Inside a robot finger, a ball nut travels 14.65 mm along its screw and bends the next joint through two flat links. This piece joins nut and links. Take the screw's axis as datum.

1. The nut is 6 mm across and 6 mm long; the screw is 3 mm thick.
2. Two links, 0.8 mm thick, lie with their middles 4.1 mm to each side. Their eyes are 2.03 mm, on one axis that crosses the screw's at right angles.
3. Together they take 85 N toward the fingertip, twice that for short times, and lean by up to 20°, which presses the piece backward.
4. Room: side walls at ±4.6 mm, a motor's surface 4 mm in front, a smooth aluminium wall 4.6 mm behind. Along the screw there are two stops: a bearing's flange, 3.54 mm from the eyes' axis at the start of the travel, and a boss on the wall, 3.55 mm from it at the end. The wall's corners there have a radius of 1.05 mm.
5. The nut must not turn with the screw, whose torque is 9 mN m at 85 N.
6. Greased once, for life. 1,200 a year.

The piece slides on an aluminium wall with one greasing, so I mill it from phosphor bronze. Its flat back, 7.2 mm wide, runs 0.05 mm off the wall. That face does two jobs: it stops the nut from turning, with about 9 / 3.6 = 2.5 N at its edge, and it backs the piece against the links' push of 85 × tan 20° = 31 N. The screw must first bend by the 0.05 mm, though. At the end of the travel, 18 mm from its bearings, that takes up to 20 N, which screw and nut bear crosswise at about 140 MPa in the screw; the wall gets the rest.

The nut is bonded into a seat of 6.05 mm. A lip 0.6 mm thick at the fingertip end takes its thrust, so the bond isn't loaded by it. When the finger straightens, the nut pulls the other way and the bond alone holds it: even 85 N on its 113 mm² is only 0.8 MPa. The lip's bore is 3.4 mm and clears the screw.

Trunnions of 2 mm are one with the body and reach 4.5 mm to each side, flush with the links. At full lean each carries 85 / cos 20° / 2 = 45 N only 0.5 mm from its root, or 29 MPa in bending, and twice that for short times. In front 0.2 mm stays free to the motor. The length, 6.6 mm, is just nut and lip. It ends 0.24 mm short of either stop, and the back's edges, rounded to 1.2 mm, clear the wall's corners.

The model, in build123d:

```python
"""Link slider. Holds the ball nut in the first link and runs on its back wall, between two stops; its trunnions take the drive links."""

import math
from build123d import *

PIN = 2  # the trunnions' diameter
BREAK = 0.15
POINT = 0.3  # a drill's point, in diameters
FORK = 4.6
MODULE = 0.4
LINK_TEETH = 20
NUT_D = 6
NUT_L = 6
NUT_SEAT, LIP_D = NUT_D + 0.05, 3.4  # the lip takes the nut's thrust
LINK_MOTOR_D = 8
LINK_MOTOR_Y = -9.6
LINK_SCREW_Y = LINK_MOTOR_Y + MODULE * LINK_TEETH
ROOM_Y = (-13.7, 3)
LINK_SLIDER_HALF = 3.6
LINK_SLIDER_END = 3.3
ADD = Mode.ADD
CUT = Mode.SUBTRACT
WAY = {"x": Vector(1, 0, 0), "y": Vector(0, 1, 0), "z": Vector(0, 0, 1)}


def plane(axis, at):
    """The sketch plane square to an axis. Its coordinates are (y, z), (x, z) or (x, y)."""
    return {"x": Plane.YZ.offset(at), "y": Plane.XZ.offset(-at), "z": Plane.XY.offset(at)}[axis]


def outline(*corners):
    """A closed profile through corners (u, v), rounded where a radius follows."""
    points, turns = [Vector(*c[:2]) for c in corners], []
    for before, p, after, c in zip(points[-1:] + points, points, points[1:] + points[:1], corners):
        a, b, r = (before - p).normalized(), (after - p).normalized(), c[2] if len(c) > 2 else 0
        half = math.acos(a.dot(b)) / 2
        turns.append((p + a * (r / math.tan(half)), p + (a + b).normalized() * (r / math.sin(half) - r), p + b * (r / math.tan(half))) if r else (p,))
    edges = []
    for turn, following in zip(turns, turns[1:] + turns[:1]):
        edges += [Edge.make_three_point_arc(*turn)] if len(turn) > 1 else []
        edges += [Edge.make_line(turn[-1], following[0])] if (turn[-1] - following[0]).length > 1e-6 else []
    face = Face(Wire(edges))
    return face if face.normal_at().Z > 0 else -face


def disc(d, at=(0, 0)):
    return Face(Wire.make_circle(d / 2, Plane((*at, 0))))


def pad(axis, a, b, *profiles, mode=ADD):
    """Extrudes profiles along an axis from a to b into the piece being built."""
    for profile in profiles if mode == ADD else [Compound([f for p in profiles for f in p.faces()])]:
        extrude([plane(axis, a) * face for face in profile.faces()], amount=abs(b - a), dir=WAY[axis] * math.copysign(1, b - a), mode=mode)


def turned(axis, profile, *places, mode=ADD):
    """Revolves a profile of (radius, place along the axis) about each of the places."""
    flip = -1 if axis == "y" else 1
    face = Plane.XZ * outline(*[(r, flip * s, *rest) for r, s, *rest in profile])
    add([plane(axis, 0).location * Pos(*p) * Solid.revolve(face, 360, Axis.Z) for p in places or [(0, 0)]], mode=mode)


def hole(axis, mouth, end, d, *places, blind=False, lead=0):
    """Drilled holes from their mouth to end; a blind one ends in the drill's point. lead: a chamfer or countersink at the mouth."""
    way = math.copysign(1, end - mouth)
    start = [(0, mouth), (d / 2 + lead, mouth), (d / 2, mouth + way * lead)] if lead else [(0, mouth), (d / 2, mouth)]
    turned(axis, [*start, (d / 2, end), (0, end + way * POINT * d * blind)], *places, mode=CUT)


front, back, end = LINK_MOTOR_Y + LINK_MOTOR_D / 2 + 0.2 - LINK_SCREW_Y, ROOM_Y[1] - LINK_SCREW_Y - 0.05, LINK_SLIDER_END
with BuildPart() as slider:
    pad("x", -LINK_SLIDER_HALF, LINK_SLIDER_HALF, outline((front, -end), (back, -end, 1.2), (back, end, 1.2), (front, end)))
    pad("x", 0.1 - FORK, FORK - 0.1, disc(PIN))
    hole("z", -end, NUT_L - end, NUT_SEAT, (0, 0), lead=BREAK)
    hole("z", NUT_L - end, end, LIP_D, (0, 0))

result = slider.part
```
